We need the stator core for a water-cooled spindle motor: 12 kW, three phases, four poles, 400 to 800 Hz. It carries a winding of 42 turns a phase at up to 30 A, and passes up to 12.7 Nm of reaction torque to the cooling jacket around it.

The jacket is aluminium with a 106.00 mm bore. Its shoulder, open to 102 mm, supports the lower end of the core. A keyway 2.2 mm wide in the jacket reaches 54.3 mm from the axis and takes a 2 x 2 x 20 mm key. The rotor is 69.2 mm in diameter with 130 mm of iron, and needs a 0.4 mm air gap. Match its length.

The jacket normally stays cool, but if the water stops, core and jacket can heat up by 80 K or more. The core must not turn then. Quantity: 400 a year.

At 800 Hz thick sheet would waste power in eddy currents, so the core is stamped from 0.2 mm NO20, bonded, then ground outside and in its 70 mm bore.

Thirty-six slots give three per pole and phase, with 42 × 2 / 12 = 7 conductors in each. The slots are 9.5 mm deep and widen from 3.6 to 5.2 mm, which leaves parallel teeth 2.7 mm wide. Behind them stand 7.5 mm of iron. Teeth and back iron then work about equally hard: the teeth concentrate the gap's peak flux density by 6.1 / 2.7 = 2.3, the back iron by 17.5 / 7.5 = 2.3. The wires enter through 1.8 mm mouths.

The outside is 106.09 mm, a 0.09 mm shrink fit. Aluminium outgrows steel by 106 × 11e-6 × 80 = 0.09 mm over 80 K, which would free the core. A notch 2 mm wide and 1 mm deep therefore takes the key. It lies behind a tooth, where the iron is deepest.

The part in build123d (millimetres):

```python
"""Stator core."""

from build123d import *

STATOR_D = 106
KEY_W = 2
CORE_H = 130
STATOR_BORE = 70
STATOR_SHRINK = 0.09
SLOTS = 36
SLOT = [(36, -1.8), (45.5, -2.6), (45.5, 2.6), (36, 1.8)]
SLOT_MOUTH = 1.8
stock = 0

with BuildPart() as core:
    with BuildSketch():
        Circle((STATOR_D + STATOR_SHRINK) / 2 + stock)
        Circle(STATOR_BORE / 2 - stock, mode=Mode.SUBTRACT)
        with PolarLocations(0, SLOTS, 180 / SLOTS):
            Polygon(*SLOT, align=None, mode=Mode.SUBTRACT)
        with PolarLocations(STATOR_BORE / 2, SLOTS, 180 / SLOTS):
            Rectangle(4, SLOT_MOUTH, mode=Mode.SUBTRACT)
        with Locations((STATOR_D / 2, 0)):
            Rectangle(KEY_W, KEY_W, mode=Mode.SUBTRACT)
    extrude(amount=CORE_H)

result = core.part
```
